This panel closes the front of a household washing cabinet, 420 mm wide with upright corners of R28, and takes only knocks and splashes; 20,000 are needed a year. With x from the middle, heights from its lower edge and depths back from its face, it fills 0 to 498 between plinth and lid; the plinth's top starts at depth 15, and a groove 18 mm wide and 0.8 mm deep runs back across it at x 0; the lid's hooks leave a 2.3 mm gap; side panels start at depth 27.2, their 2.1 mm tongues reaching 5 mm forward, 3.4 mm inside their faces; and tub bosses for 2.9 mm screws end at depth 5.5, at x ±133, heights 84 and 440. A 320 × 390 mm door centred at height 262 hides the following, which pass through: a collar 295.8 × 365.8 mm, R48; 8 × 2 mm arms at x 153.5 (heights 142, 382) and −152.6 (262); 8 mm posts at x −153.8 (201, 300, 322); a 3 mm cable at 152.5 (302); and a stay sweeping x −97 to 78, heights 70 to 79 with its fork and pin.

The panel carries no load but is seen every day, so it is moulded in ABS with 2.5 mm walls. It is a shallow cup, 27 mm deep, that brings both rounded corners with it and puts the joints on the cabinet's sides.

Its upper flange is 2 mm thick and fits the hooks' 2.3 mm gap. Eight short ribs stand 3.4 mm inside the side walls at the open edge, and 2.7 mm where the tongues end, and guide the tongues. They are drawn 1.4 mm thick, and their draft leaves about 1.2 mm where they meet the 2.5 mm wall, about half of it. Ribs drawn 2 mm thick would be about 1.8 mm there, some 70% of the wall, and would show as sink marks on the corners.

The opening is 297.2 × 367.2 mm, at least 0.7 mm clear of the collar all round. The hinge arms pass so close to it that separate holes would leave a strip under 1 mm wide. All the passages are therefore notches open to the opening.

The screw heads, 2.4 mm high, sit in 3 mm deep recesses behind the door's rim. The flanges have 0.6° of draft, and the gate's scar lies under the lower flange, in the plinth's groove, where it is hidden.

CAD program (CadQuery, mm):

```python
"""Front panel, drawn in its place in the cabinet: its lower edge lies at z = 50 and its face at y = -210, with depths toward +y."""

import cadquery as cq

WALL = 2.5
THIN = 2.0
DRAFT, DEEP_DRAFT = 1.0, 0.6  # degrees, on short and on deep walls
INSIDE_R = WALL / 2
CLEAR = {2.2: 2.6, 2.9: 3.3, 3: 3.4, 3.5: 3.9, 4: 4.5}  # clearance holes
WIDTH, HEIGHT, CORNER_R = 420, 552, 28
DEPTH = 420
PLINTH_H = 50
TOP_EDGE = 4
BOTTOM_EDGE_R = 2.5
PANEL_TOP = HEIGHT - TOP_EDGE
PANEL_H, PANEL_MID = PANEL_TOP - PLINTH_H, (PANEL_TOP + PLINTH_H) / 2
SEAM = DEPTH / 2 - CORNER_R + 1  # front panel and rear cover end this far from the middle
DOOR_Z = 312
OPENING_W, OPENING_H, OPENING_R = 290, 360, 45
HINGE_X = 153.5
HINGE_ZS = (-120, 120)
STAY_Z = -187.2
STRIKER_X = -152.6
KEEPER_X = -153.8
CATCH_ZS = (-61, 38, 60)
DOOR_CABLE = (152.5, 40)
FRONT_SCREWS = [(DOOR_Z + z, x) for x in (-133, 133) for z in (-178, 178)]  # (z, x), behind the door's rim
FACE = -DEPTH / 2


def upright(w, d, r):
    """A full-height block with rounded upright corners."""
    return cq.Workplane("XY").box(w, d, HEIGHT, centered=(True, True, False)).edges("|Z").fillet(r)


def front_block(h, mid, seam):
    """A drafted block that narrows from the seam toward the front."""
    return (
        cq.Workplane("XZ", origin=(0, -seam, mid))
        .rect(WIDTH + 9, h)
        .extrude(DEPTH - seam, taper=DEEP_DRAFT)
    )


def inward(y):
    """A workplane at depth y that faces +y; its points are (z, x)."""
    return cq.Workplane("ZX", origin=(0, y, 0))


def window(w, h, r, depth, *at):
    """Rounded cutters that reach from the face to the given depth."""
    return (
        cq.Workplane("XZ", origin=(0, FACE + depth, 0))
        .pushPoints(at)
        .rect(w, h)
        .extrude(depth)
        .edges("|Y")
        .fillet(r)
    )


def end_shell():
    """The shallow cup, with two of the upright corners, from which the front panel is made."""
    room = (
        upright(WIDTH - 2 * WALL, DEPTH - 2 * WALL, CORNER_R - WALL)
        .intersect(front_block(PANEL_H - WALL - THIN, PANEL_MID + (WALL - THIN) / 2, SEAM - 0.5))
        .faces("<Z or >Z")
        .edges("not >Y")
        .fillet(INSIDE_R)
    )
    ribs = (
        inward(FACE)
        .pushPoints([(z, x) for x in (-200.3, 200.3) for z in (90, 230, 370, 510)])
        .rect(1.4, 8)
        .extrude(DEPTH / 2 - SEAM, taper=0.5)
    )
    room = room.cut(ribs)  # back the tongues; half the wall at their roots, against sink marks
    return (
        upright(WIDTH, DEPTH, CORNER_R)
        .intersect(front_block(PANEL_H, PANEL_MID, SEAM))
        .faces("<Z")
        .edges("not >Y")
        .fillet(BOTTOM_EDGE_R)
        .cut(room)
    )


DOOR_KEEPERS = [(KEEPER_X, DOOR_Z + z) for z in CATCH_ZS]


def make_front_panel():
    bosses = inward(FACE + WALL).pushPoints(FRONT_SCREWS).circle(10.5 / 2).extrude(5.5 - WALL, taper=DRAFT)
    recesses = inward(FACE).pushPoints(FRONT_SCREWS).circle(6.3 / 2).extrude(3, taper=DRAFT)
    holes = inward(FACE).pushPoints(FRONT_SCREWS).circle(CLEAR[2.9] / 2).extrude(6)
    keepers = (
        cq.Workplane("XZ", origin=(0, FACE + WALL, 0))
        .pushPoints([(x + 2.5, z) for x, z in DOOR_KEEPERS])
        .slot2D(14, 9)
        .extrude(WALL)
    )
    return (
        end_shell()
        .union(bosses)
        .cut(recesses)
        .cut(holes)
        .cut(window(OPENING_W + 2 * 3.6, OPENING_H + 2 * 3.6, OPENING_R + 3.6, 6, (0, DOOR_Z)))
        .cut(window(180, 12, 1, WALL, (-9, DOOR_Z + STAY_Z + 1)))  # the stay passes behind the door's rim
        .cut(window(14, 4, 1, WALL, *[(HINGE_X - 2.3, DOOR_Z + z) for z in HINGE_ZS]))
        .cut(window(14, 6, 1, WALL, (STRIKER_X + 1.5, DOOR_Z)))
        .cut(keepers)
        .cut(window(14, 8, 3, WALL, (DOOR_CABLE[0] - 2, DOOR_Z + DOOR_CABLE[1])))
    )


result = make_front_panel()
```
